- Keeps dust and dew out of the USB port on a drone's camera; opened by fingernail after each flight, and must not get lost.
- It closes a slot of 25 x 6.8 mm with 1.1 mm corners, in a plate 1.5 mm thick.
- A 2.1 mm hole goes through the same plate, 16 mm from the slot's centre along its length.
- Behind the plate there is a well, 38 x 8 mm and 1.5 mm deep, centred on the slot.
- A card slot in the plate begins 5 mm to one side of the port slot's centre line and must stay open.
- 240 a year, used outdoors in sun.

The cover has to snap in, seal and bend open, so it is one piece of rubber. EPDM stands up to sun and weather. Two mould halves are enough, because the undercuts are small and strip out of the mould.

A 0.8 mm lid, 8 wide, leaves the card slot free. Under it a hollow skirt is 0.1 mm larger than the slot on each side and seals by that squeeze. Below the plate the skirt swells into a bead, 0.3 mm beyond the slot's edge, which holds the cover shut. The bead is 1.2 deep, so it clears the bottom of the well by 0.3 mm, and it tapers to find the slot.

At one end a stud with a 2.1 neck and a 3 mm head pops through the small hole and keeps the open cover on the plate. At the other a raised pad runs 3 mm past the lid, 0.8 mm above the plate, and a nail goes under it.

The model, in CadQuery:

```python
"""Port cover. Lies on the face plate at z = 0. A nail goes under one pad; the stud under the other keeps the open cover on the plate."""

import cadquery as cq

THIN = 1.5
PORT_COVER, PORT_PAD, PORT_PAD_X = (38, 8, 0.8), (6, 4, 1), 16
PORT = (25, 6.8)
PORT_GRIP, PORT_BEAD, PORT_WALL, TETHER = 0.2, (0.3, 1.2), 1.2, (2.1, 3)  # the cover's skirt, its bead, and its stud's neck and head


def turned(outline):
    """A solid of revolution about z from its (radius, z) corners."""
    return cq.Workplane("XZ").polyline(outline).close().revolve(360, (0, 0, 0), (0, 1, 0))


def port_skirt(swell):
    return (
        cq.Sketch()
        .rect(PORT[0] + 2 * swell, PORT[1] + 2 * swell)
        .vertices()
        .fillet(max(1.1 + swell, 0.5))
    )


(bead, deep), (neck, head), thick = PORT_BEAD, TETHER, PORT_COVER[2]

cover = (
    cq.Workplane("XY")
    .rect(*PORT_COVER[:2])
    .extrude(thick)
    .edges("|Z")
    .fillet(1.5)
    .cut(cq.Workplane("XY", origin=(PORT_PAD_X, 0, 0)).box(*PORT_COVER, centered=(False, True, False)))
)
pads = (
    cq.Workplane("XY", origin=(0, 0, thick))
    .pushPoints([(-PORT_PAD_X, 0), (PORT_PAD_X, 0)])
    .rect(*PORT_PAD[:2])
    .extrude(PORT_PAD[2])
    .edges("|Z")
    .fillet(0.8)
)
skirt = cq.Workplane("XY").placeSketch(port_skirt(PORT_GRIP / 2)).extrude(-THIN)
rim = cq.Workplane("XY", origin=(0, 0, -THIN)).placeSketch(port_skirt(bead)).extrude(-deep, taper=25)
hollow = cq.Workplane("XY", origin=(0, 0, -0.2)).placeSketch(port_skirt(-PORT_WALL)).extrude(-THIN - deep)
stud = turned(
    [(0, 0), (neck / 2, 0), (neck / 2, -THIN), (head / 2, -THIN), (neck / 2 - 0.3, -THIN - deep), (0, -THIN - deep)]
).translate((-PORT_PAD_X, 0, 0))

result = cover.union(pads).union(skirt).union(rim).cut(hollow).union(stud)
```
